Each roller of a mecanum wheel turns on an axle that spans two steel tabs. Taking the roller's middle as datum, its two ball bearings, 3 mm in the bore, are centred 17.5 mm to either side, and the tabs, with 3.1 mm holes, reach from 20.4 to 22.1 mm. Between each bearing and its tab the axle passes through a shim ring, usually 0.8 mm thick. The span over the tabs varies by a few tenths from wheel to wheel.

The worst load is 175 N across the axle at one bearing; thrust goes from the roller straight into the tabs. The axle must stay in place while the wheel turns both ways, yet come out with hand tools when a roller is worn. The wheel's width limit lets it reach 26 mm from the datum at each end. It runs in dusty indoor air. The yearly need is 180,000.

The bearing bore settles the diameter: 2.98 mm, a slip fit that lets the pin be drawn by hand. From a bearing's centre to the middle of its tab is 3.75 mm, so bending is at most 175 × 3.75 / 2.6 = 250 MPa. Stainless 420 hardened to 48 HRC carries that easily and resists wear where the tabs and inner rings rub.

An E-clip outside each tab keeps the pin in and pulls off with pliers. The grooves are 1.9 mm across at the bottom and 0.55 mm wide, for a standard 0.5 mm clip. They start 22.3 mm from the middle, about 0.25 mm outside the tabs, so both clips still go on when the span comes out wide. They also lie beyond the bent length, where their thin section does no harm.

At 48 mm long, the pin keeps 1.1 mm of metal outside each groove. It is headed from wire, grooved on a lathe, hardened and ground centreless.

The model, in FreeCAD:

```python
"""Axle."""

import FreeCAD as App
import Part
from FreeCAD import Vector

ROLLER_L = 39
BEARING_W = 4
SHIM_T = 0.8
CLIP_BORE = 1.9
CLIP_T = 0.5
AXLE_D, AXLE_L, AXLE_CHAMFER = 2.98, 48, 0.25  # a slip fit in the bearings
GROOVE_W = CLIP_T + 0.05  # DIN 6799
CLIP_PLAY = 0.25  # between each groove and its coated tab: the axle floats, and the clips only keep it in
END_PLAY = 0.25  # of a roller between its coated tabs, set by the shims
SHEET, COAT = 1.5, 0.07  # the tabs' steel, and the coat on each face; the axles' holes are left bare
BEARING_Z = ROLLER_L / 2 - BEARING_W  # these four along the axle, from its middle
SHIM_Z = BEARING_Z + BEARING_W
TAB_Z = SHIM_Z + SHIM_T + END_PLAY / 2 + COAT
GROOVE_Z = TAB_Z + SHEET + COAT + CLIP_PLAY

groove = Part.makeCylinder(AXLE_D, GROOVE_W, Vector(0, 0, GROOVE_Z)).cut(
    Part.makeCylinder(CLIP_BORE / 2, GROOVE_W, Vector(0, 0, GROOVE_Z))
)

axle = Part.makeCylinder(AXLE_D / 2, AXLE_L, Vector(0, 0, -AXLE_L / 2))
rims = [e for e in axle.Edges if isinstance(e.Curve, Part.Circle)]
axle = axle.makeChamfer(AXLE_CHAMFER, rims)
axle = axle.cut(groove)
axle = axle.cut(groove.mirror(Vector(0, 0, 0), Vector(0, 0, 1)))

result = axle
Part.show(result)
```
